Each end of a servomotor's stator stack needs a cover that keeps the windings off the steel and shapes their end turns. The stack is 50 mm outside and 26 mm in the bore, with six parallel teeth 6.6 mm wide at 60 degrees; the slots between them reach out to 21.4 mm from the axis, have 2.4 mm mouths and hold liners that run on through the cover. Each tooth gets 155 turns of 0.36 mm enamelled wire, pulled tight round its end. The circuit runs at 230 V and needs 2.5 mm of creepage to the steel. The cover is bonded on, must pass a 49 mm housing bore, and must clear a 25.1 mm rotor. The nearest neighbour along the axis stands 15 mm from the steel. Two go into each motor, 1,200 a year.

The creepage sets the base plate at 2.5 mm, with the same slot outline as the steel so that the slot liners run straight through. Glass-filled PBT of class V0 stays stiff under the wire's pull and resists fire. Moulding gives the guards and crowns in one shot, and one tool serves both ends of the stack.

Over each tooth lies a crown 1 mm high with 0.9 mm radii, so the wire doesn't bend over a sharp edge. A guard 6 mm high keeps the turns off the rotor, and a rim 4 mm high and 1.2 mm thick keeps them off the housing. Both have 1 degree of draft and rise from the same side, so a two-plate tool parted at the flat face is enough.

The outside is 47.6 mm, which leaves 0.7 mm all round in the bore for the stub of the gate. The bore is 26.2 mm.

CAD program (CadQuery, mm):

```python
"""End insulator. Covers an end of the stack; each coil is wound over a rounded crown, between a guard and the rim."""

import math
import cadquery as cq

SLOTS = 6
TOOTH_W, SLOT_MOUTH, SLOT_R = 6.6, 2.4, 0.5
TIP_END, TIP_ROOT, TOOTH_ROOT, SLOT_FLOOR = 13.9, 14.6, 21, 21.4
INSULATOR_D, INSULATOR_BORE, INSULATOR_T = 47.6, 26.2, 2.5  # its thickness is the creepage from wire to steel, IEC 60664-1 for 250 V
CROWN_H, GUARD_H, RIM_W, RIM_H, MOULD_DRAFT = 1, 6, 1.2, 4, 1


def turn_xy(point, angle):
    c, s = math.cos(math.radians(angle)), math.sin(math.radians(angle))
    return (c * point[0] - s * point[1], s * point[0] + c * point[1])


SLOT_ANGLE = 180 / SLOTS
SLOT_SIDE = [(TIP_END, -SLOT_MOUTH / 2), *[turn_xy((u, TOOTH_W / 2), -SLOT_ANGLE) for u in (TIP_ROOT, TOOTH_ROOT)]]
SLOT = [*SLOT_SIDE, (SLOT_FLOOR, 0), *[(x, -y) for x, y in SLOT_SIDE[::-1]]]  # the slot on +x

slot = (
    cq.Workplane("XY")
    .polyline(SLOT)
    .close()
    .extrude(INSULATOR_T)
    .edges("|Z")
    .filter(lambda e: e.Center().x > TIP_END + 0.1)
    .fillet(SLOT_R)
)
mouth = cq.Workplane("XY").center(TIP_ROOT / 2, 0).rect(TIP_ROOT, SLOT_MOUTH).extrude(INSULATOR_T)
slot = slot.union(mouth)

part = cq.Workplane("XY").circle(INSULATOR_D / 2).circle(INSULATOR_BORE / 2).extrude(INSULATOR_T)
for k in range(SLOTS):
    part = part.cut(slot.rotate((0, 0, 0), (0, 0, 1), (2 * k + 1) * SLOT_ANGLE))

lean, inside = RIM_H * math.tan(math.radians(MOULD_DRAFT)), INSULATOR_D / 2 - RIM_W
rim = (
    cq.Workplane("XZ")
    .polyline([
        (INSULATOR_D / 2, INSULATOR_T),
        (INSULATOR_D / 2 - lean, INSULATOR_T + RIM_H),
        (inside + lean, INSULATOR_T + RIM_H),
        (inside, INSULATOR_T),
    ])
    .close()
    .revolve(360, (0, 0, 0), (0, 1, 0))
)
part = part.union(rim)

guard_x = math.sqrt((INSULATOR_BORE / 2) ** 2 - (TOOTH_W / 2) ** 2)
guard = (
    cq.Workplane("XY", origin=(0, 0, INSULATOR_T))
    .moveTo(guard_x, -TOOTH_W / 2)
    .lineTo(TIP_ROOT, -TOOTH_W / 2)
    .lineTo(TIP_ROOT, TOOTH_W / 2)
    .lineTo(guard_x, TOOTH_W / 2)
    .threePointArc((INSULATOR_BORE / 2, 0), (guard_x, -TOOTH_W / 2))
    .close()
    .extrude(GUARD_H, taper=MOULD_DRAFT)
)
crown = (
    cq.Workplane("YZ", origin=(TIP_ROOT - 0.5, 0, INSULATOR_T))
    .rect(TOOTH_W, 2 * CROWN_H)
    .extrude(TOOTH_ROOT - TIP_ROOT + 0.5)
    .edges("|X")
    .fillet(0.9 * CROWN_H)
)
tooth = guard.union(crown)
for k in range(SLOTS):
    part = part.union(tooth.rotate((0, 0, 0), (0, 0, 1), k * 360 / SLOTS))

result = part
```
